Wanted: the right side of a transformer cabinet, where the load cables enter. Datum: middle of the panel's outer face at floor level; y toward the front, z up, in mm.
- Leg inside: at y ±228, M6 screws at z 16 and 74, and 16 mm handling holes at z 56.
- Front and rear covers lie on y ±250.5. Their M6 screws stand 14 in from the outer face, at z 101, 329, 557 and 785.
- There, stay within 29 of the outer face, where the base's lips and the leg's toes begin; the covers' baffles then pass too.
- The lid's underside is at z 938.5. Its lip hangs outside, with M6 screws at y 0 and ±233, z 927.
- Two screen brackets sit inside at y ±228, z 783.5 to 808.5.
- A 2 1/2 in conduit enters at y 186, z 454, through 75.4 mm, closed until used.
- Covers and lid must be earthed without wires.
- Dust and dripping water; 1,200 a year.

Covers, lid, leg and screen all fasten to this panel, so it needs firm edges and good threads in thin sheet. It is 2 mm DC01 steel, turret-punched, folded twice and powder-coated after its brackets are welded in.

The upright edges fold in as 27 mm flanges. They stiffen the panel and stay inside the 29 mm allowed.

Eight holes for the covers and three for the lid have 2 mm collars drawn inward. With the sheet that makes 4 mm, four turns of M6, without welded nuts. Thread-forming screws cut through the paint there and earth each cover and the lid.

The leg's screws pass through 7.5 mm holes, which let the panel shift 0.75 mm each way to take up scatter in the folds. At 937.5 mm high, it ends 1 mm under the lid.

The conduit's 75.4 mm slug hangs on three 2 mm ties until the installer knocks it out.

The model, in OpenSCAD:

```openscad
// Entry panel. The right side.

$fn = 96;

eps = 0.01;
SIGNS = [-1, 1];  // rear then front
HEIGHT = 940;
LID_SIZE = 508;
LID_PLAY = 0.5;  // between each side lip and its panel
COVER_T = 1.5;  // covers and lid
SIDE_T = 2;  // side panels and base
PANEL_R = 2;  // inside radius of every fold
BODY_X = LID_SIZE / 2 - COVER_T - LID_PLAY;  // outer face of a side panel
BODY_Y = LID_SIZE / 2 - COVER_T - PANEL_R;  // outer face of its flanges
SIDE_H = HEIGHT - COVER_T - PANEL_R / 2;  // ends under the lid's fold
SIDE_FLANGE = 27;
LEG_H = 87;
DECK_Z = LEG_H + SIDE_T;  // top of the base's deck
HANDLING_D = 16;  // through side panel and leg
HANDLING_Z = 56;
LOAD_ENTRY_D = 75.4;
KNOCKOUT_SLIT = 2;  // a slug is cut through all round but for its ties
KNOCKOUT_TIE = 2;
KNOCKOUT_TIES = 3;
SCREW_CLEAR = 7.5;  // takes up the scatter of the folds
PILOT_D = 5.4;  // for DIN 7500 screws, which roll their thread through the paint and so earth each panel
COLLAR_H = 2;  // drawn inward round each pilot hole; with the sheet it gives four turns of thread
COVER_SCREW_X = 238;
COVER_SCREW_Z = 101;
COVER_SCREW_PITCH = 228;
COVER_SCREW_ROWS = [for (k = [0:3]) COVER_SCREW_Z + k * COVER_SCREW_PITCH];
LID_SCREW_PITCH = 233;
LID_SCREW_Z = 927;
LID_SCREWS = [for (k = [-1:1]) [k * LID_SCREW_PITCH, LID_SCREW_Z]];
LEG_SCREW_Y = 228;
LEG_SCREW_ROWS = [16, 74];
LEG_SCREWS = [for (s = SIGNS, z = LEG_SCREW_ROWS) [s * LEG_SCREW_Y, z]];
HANDLING_HOLES = [for (s = SIGNS) [s * LEG_SCREW_Y, HANDLING_Z]];
LIMB = 90;
WINDOW_H = 330;
PAD_T = 10;
STAND_H = 100;
STAND_Z = DECK_Z + PAD_T;
CORE_H = WINDOW_H + 2 * LIMB;
CORE_Z = STAND_Z + STAND_H + CORE_H / 2;  // middle of core and coils
RAIL_Y = -159;  // front face of the terminal rail, measured rearward from the cabinet's middle
TERMINAL_T = 10;
LUG_BORE_Z = 17;
LOAD_ENTRY = [TERMINAL_T + LUG_BORE_Z - RAIL_Y, CORE_Z];  // forward and up on the right side: in the lugs' plane, midway between their rows

// Rectangle from the second axis along the first, with its two corners on that axis rounded.
module round_backed(width, depth, radius) {
    hull() {
        for (s = SIGNS)
            translate([radius, s * (width / 2 - radius)])
                circle(radius);
        translate([radius, -width / 2])
            square([depth - radius, width]);
    }
}

// Section of a channel with its back on the second axis and its flanges along the first.
module channel(width, depth, thickness, radius) {
    difference() {
        round_backed(width, depth, radius + thickness);
        translate([thickness, 0])
            round_backed(width - 2 * thickness, depth, radius);
    }
}

// Slits of a knockout, each with round ends.
module knockout(d) {
    radius = (d - KNOCKOUT_SLIT) / 2;
    // angle between the centres of each slit's round ends
    sweep = 360 / KNOCKOUT_TIES - (KNOCKOUT_TIE + KNOCKOUT_SLIT) / radius * 180 / PI;
    r = KNOCKOUT_SLIT / 2;
    n = 48;  // steps along each arc
    a = sweep / 2;
    slit = concat(
        [for (i = [0:n]) let (t = -a + sweep * i / n) (radius + r) * [cos(t), sin(t)]],
        [for (i = [1:n - 1]) let (t = a + 180 * i / n)
            radius * [cos(a), sin(a)] + r * [cos(t), sin(t)]],
        [for (i = [0:n]) let (t = a - sweep * i / n) (radius - r) * [cos(t), sin(t)]],
        [for (i = [1:n - 1]) let (t = 180 - a + 180 * i / n)
            radius * [cos(a), -sin(a)] + r * [cos(t), sin(t)]]
    );
    for (k = [0:KNOCKOUT_TIES - 1])
        rotate(k * 360 / KNOCKOUT_TIES)
            polygon(slit);
}

// Puts its children on the sheet's inner face at each pilot hole, z inward.
module at_collars() {
    for (p = LID_SCREWS)
        translate([SIDE_T, p[0], p[1]])
            rotate([0, 90, 0])
                children();
    for (s = SIGNS, z = COVER_SCREW_ROWS)
        translate([BODY_X - COVER_SCREW_X, s * (BODY_Y - SIDE_T), z])
            rotate([s * 90, 0, 0])
                children();
}

// Cuts a profile, drawn in y and z, through the panel's back.
module through_back() {
    translate([-eps, 0, 0])
        rotate([90, 0, 90])
            linear_extrude(SIDE_T + 2 * eps)
                children();
}

// The panel without its conduit entry: outer face on x = 0, flanges toward +x.
module side_panel() {
    difference() {
        union() {
            linear_extrude(SIDE_H)
                channel(2 * BODY_Y, SIDE_FLANGE, SIDE_T, PANEL_R);
            at_collars()
                translate([0, 0, -eps])
                    cylinder(d = PILOT_D + SIDE_T, h = COLLAR_H + eps);
        }
        through_back() {
            for (p = LEG_SCREWS)
                translate(p)
                    circle(d = SCREW_CLEAR);
            for (p = HANDLING_HOLES)
                translate(p)
                    circle(d = HANDLING_D);
        }
        at_collars()
            translate([0, 0, -SIDE_T - eps])
                cylinder(d = PILOT_D, h = SIDE_T + COLLAR_H + 2 * eps);
    }
}

difference() {
    side_panel();
    through_back()
        translate(LOAD_ENTRY)
            knockout(LOAD_ENTRY_D);
}
```
